A forklift's fork is folded from 6 mm steel into an upside-down channel, 180 mm wide and 55 deep. It is too weak near the carriage. This part stiffens one wall from inside.

Datum: the carriage plate's front face, the fork's top, and the wall's inner face.
- The fold has a 9 mm inside radius.
- The truck's leg passes under the fork, 24 mm from the wall. From 542 mm out it widens, and is only 20 mm away.
- The fork carries 7.85 kN at 600 mm. A matching part stiffens the other wall.
- In one of a truck's two forks, a 12 mm cable tube runs along this wall, its axis 30 mm below the top. All pieces are to be alike.
- Near the carriage the fork may be 70 mm deep, back to 55 by 195 mm out.
- The joint to the carriage plate carries the full bending load, and is welded before the fork covers the part.
- 600 a year.

At 195 mm out the folded channel alone would see about 330 MPa. A solid bar along each wall brings that to about 100 MPa. I cut it from 20 mm S355 plate by laser: that thickness leaves 4 mm to the leg, and a length of 538 mm ends the bar 4 mm before the leg widens.

It is 64 mm high at the carriage and tapers to 49 at 195 mm, filling the depth that the pallet allows.

The rest is milled. A groove, 12.5 × 12.5 mm, takes the cable tube near the fork's neutral axis, where missing steel costs little. At 12 mm it would leave the 12 mm tube no play: a tube slightly too thick would bind, or hold the bar off the wall. A 9 mm chamfer clears the fold, so the bar lies flat on wall and deck. Three 5.5 mm holes hold it on the mill's plate.

The end at the carriage is bevelled at 45° from both sides down to a 4 mm land. While both sides are still open, this allows a weld through the full thickness. The root must be ground out to sound metal before the second side is welded, as the arc alone does not surely melt through 4 mm.

The model, in OpenSCAD:

```openscad
// Fork bar. Its upper face lies on the fork's wall: it has the conduit's groove, and a chamfer that clears the bend.
// The origin is on the carriage plate's face, 30 mm below the fork's top and 10 mm in from the wall's inner face.

$fn = 96;
eps = 0.01;

CLEAR_5 = 5.5;  // ISO 273, medium

FORK_H = 55;
FORK_T = 6;
FORK_BEND = 9;
FORK_Y = 190;
FORK_BAR_L = 538;  // stiffens each wall from inside, and is welded to the deck too
FORK_BAR_T = 20;
FORK_BAR_HOLES = [for (x = [90, 290, 490]) [x, -14]];  // screws hold the bar on the mill's plate
ROOT_LAND = 2;  // the deck is bevelled from above and the bars from both sides, for a full butt weld on the carriage plate
ROOT_BEVEL = 45;
HEEL_L = 195;
HEEL_DROP = 70;
TIP_LEAD = [FORK_Y - 78, -30];
CONDUIT = [8, 12, 890];

top = -FORK_T - TIP_LEAD[1];
low = -FORK_H - TIP_LEAD[1];
heel = -HEEL_DROP - TIP_LEAD[1];
groove = CONDUIT[1] + 0.5;  // gives the conduit play in width and depth


// Sketched about the conduit's axis.
module fork_bar_blank() {
    linear_extrude(FORK_BAR_T, center = true)
        difference() {
            polygon([[0, heel], [HEEL_L, low], [FORK_BAR_L, low], [FORK_BAR_L, top], [0, top]]);
            for (p = FORK_BAR_HOLES)
                translate(p) circle(d = CLEAR_5);
        }
}


// Breaks the upper face's edge at this y by 45 degrees.
module bevel(y, size) {
    tip = y + 1;
    reach = size + 1;
    translate([-eps, 0, FORK_BAR_T / 2])
        rotate([90, 0, 90])
            linear_extrude(FORK_BAR_L + 2 * eps)
                polygon([[tip, -reach], [tip + reach, 0], [tip + reach, 1], [tip - reach - 1, 1]]);
}


// Bevels the root from above, down to the land.
module root_bevel() {
    reach = FORK_BAR_T / 2;
    slope = tan(ROOT_BEVEL);
    rotate([90, 0, 0])
        linear_extrude(2 * HEEL_DROP, center = true)
            polygon([
                [-1, ROOT_LAND - slope],
                [reach, ROOT_LAND + reach * slope],
                [-1, ROOT_LAND + reach * slope]
            ]);
}


difference() {
    fork_bar_blank();
    translate([-eps, -groove / 2, FORK_BAR_T / 2 - groove])
        cube([FORK_BAR_L + 2 * eps, groove, groove + eps]);
    bevel(top, FORK_BEND);
    for (s = [0, 1])
        mirror([0, 0, s]) root_bevel();
}
```
